Design the frame that carries the flat filter cloth of a pool cleaner. Owners lift it out and rinse it after every run.

Datum: the cloth's lower face is z = 0, with x and y from the cleaner's centre.
- Cloth: polyester, 0.3 mm, its outer edge 2.5 mm inside the seat's outline, its inner edge 4 mm outside the core's.
- Seat below: a wall 1.7 mm thick with its top at z = -1.5. Its outer outline has corners at (±131, ±73), (±64, ±130.5) and (±24, ±148), with radii 25, 70 and 30.
- Core through the middle: 93 x 113 mm, corner radius 13, with a flange whose underside is at z = 4.5. Ten screw heads, 5.5 mm across, hang from the flange down to z = 2.1, at (±52.5, 0), (±52.5, ±36) and (±22, ±62.5).
- Tub wall round the core: from 1.1 to 3 mm outside it, top at z = -1.5.
- Shell wall above: 1.2 mm thick, bearing at z = 1.5 right over the seat.

Water flows upward. A clogged cloth sees 1.4 kPa. Chlorinated water; 60,000 a year.

A clogged cloth, with about 455 cm² exposed between rim and inner ring, is pushed up with 1.4 kPa x 0.0455 m² = 64 N, so the support belongs above it. Twelve spokes and a ring, 3 mm wide and 2.9 mm high, lie on the upper face and leave the dirty side smooth for rinsing.

I mould the frame in PP round the cloth. That grips the edge without glue: 3 mm of cloth is buried in the rim and another 3 mm in the inner ring. PP is also tough in thin sections and stands chlorine.

The rim is 3 mm thick and fills the space between seat and shell wall. A skirt drops 3 mm outside the seat and centres the frame, with about 0.7 mm of play at its root for easy fitting. Round the core a collar rises to the flange, which keeps the middle down. It clears the core by at least 0.5 mm. Two tabs, 24 mm wide and 8 mm high, give fingers a hold.

The part in build123d (millimetres):

```python
"""Filter frame."""

import functools
import math
from build123d import *

DRAFT = 1
SEAT, SEAT_Z = [(131, 0, 0), (131, 73, 25), (64, 130.5, 70), (24, 148, 30), (0, 148, 0)], 66  # the wall under the filter, which holds 2 litres
CORE_HALF = (46.5, 56.5)
CORE_R = 13
JOINT_Z = 76
FLANGE_T = 4
FILTER_T, FILTER_RIM, FILTER_PLAY, MESH_Z, MESH_T = 3, 5.5, 1.2, SEAT_Z + 1.5, 0.3
FILTER_SPOKES = [((49.5, 28), (127, 34)), ((46.5, 56.5), (97, 97)), ((15, 59.5), (30, 141))]  # a quarter of its ribs
FILTER_RING = [(90, 0), (90, 31), (74, 78), (23, 102), (0, 102)]


def tan(degrees):
    return math.tan(math.radians(degrees))


def both_sides(half):
    """Corners on the +x side, and their mirror images."""
    return [p for p in half if p[0]] + [(-p[0], *p[1:]) for p in half[::-1] if p[0] or len(p) < 3 or p[2]]


def both_ends(half):
    """Corners on the +y side, and their mirror images."""
    return [(p[0], -p[1], *p[2:]) for p in half[::-1] if p[1]] + [p for p in half if p[1]]


def all_round(quarter):
    return both_sides(both_ends(quarter))


def corners(x, y):
    return [(x, y), (-x, y), (-x, -y), (x, -y)]


def outline(points, grow=0, radius=0):
    """A face in XY through corners (x, y) or (x, y, radius), moved outward by grow."""
    ring = [Vector(p[0], p[1]) for p in points]
    turn = math.copysign(1, sum(a.cross(b).Z for a, b in zip(ring, ring[1:] + ring[:1])))
    ends, edges = [], []
    for k, corner in enumerate(ring):
        a, b = (corner - ring[k - 1]).normalized(), (ring[(k + 1) % len(ring)] - corner).normalized()
        corner = corner + Vector(a.Y + b.Y, -a.X - b.X) * (turn * grow / (1 + a.dot(b)))
        r = points[k][2] if len(points[k]) > 2 else radius
        r = r and max(r + grow * math.copysign(1, a.cross(b).Z * turn), 0.8)
        back = r * tan(a.get_angle(b) / 2)
        ends.append((corner - a * back, a, corner + b * back))
    for k, (start, way, end) in enumerate(ends):
        edges.append(Edge.make_line(ends[k - 1][2], start))
        if (end - start).length > 1e-6:
            edges.append(Edge.make_tangent_arc(start, way, end))
    face = Face(Wire(edges))
    return face if turn > 0 else -face


def oblong(half, radius, at=(0, 0)):
    return [(at[0] + x, at[1] + y, radius) for x, y in corners(*half)]


def prism(points, z_wide, z_narrow, draft=DRAFT, grow=0, radius=0):
    """The outline at z_wide, drawn in by the draft toward z_narrow."""
    face = Pos(Z=z_wide) * outline(points, grow, radius)
    if not draft:
        return Solid.extrude(face, (0, 0, z_narrow - z_wide))
    narrow = Pos(Z=z_narrow) * outline(points, grow - abs(z_narrow - z_wide) * tan(draft), radius)
    return Solid.make_loft([face.outer_wire(), narrow.outer_wire()], ruled=True)


def cut(*tools):
    add(list(tools), mode=Mode.SUBTRACT)


def half_turn(shape):
    return shape.rotate(Axis.Z, 180)


def core_plan():
    return oblong(CORE_HALF, CORE_R)


def twice(shapes):
    return [*shapes, *map(half_turn, shapes)]


def mesh_face():
    return outline(all_round(SEAT), -2.5) - outline(core_plan(), 4)


@functools.cache
def make_filter_mesh():
    with BuildPart() as mesh:
        extrude(mesh_face(), MESH_T, dir=(0, 0, 1))
    return mesh.part


@functools.cache
def make_filter_frame():
    """The mesh lies on z = 0."""
    seat, collar_z = SEAT_Z - MESH_Z, JOINT_Z - FLANGE_T - MESH_Z
    top = seat + FILTER_T
    with BuildPart() as frame:
        add(prism(all_round(SEAT), seat - 3, top, DRAFT, FILTER_PLAY + 1.5))
        cut(prism(all_round(SEAT), seat - 4, seat, 8, FILTER_PLAY + 0.1), prism(all_round(SEAT), top + 1, seat - 1, 0, -FILTER_RIM))
        add([prism(core_plan(), seat, top, 0, 7), prism(core_plan(), top, collar_z, DRAFT, 2.7)])
        cut(prism(core_plan(), collar_z + FLANGE_T, seat - 1, 2, 0.9))
        with BuildSketch(Plane.XY.offset(MESH_T)):
            for start, end in [*FILTER_SPOKES, *zip(FILTER_RING, FILTER_RING[1:])]:
                SlotArc(Edge.make_line(start, end), 3)
            mirror(about=Plane.XZ)
            mirror(about=Plane.YZ)
        extrude(amount=2.9)
        add(twice([prism(oblong((1, 12), 0.9, (SEAT[1][0] - 3.5, 0)), top - 0.5, top + 8, DRAFT, 0.1)]))  # finger tabs
        cut(make_filter_mesh())
    return frame.part


result = make_filter_frame()
```
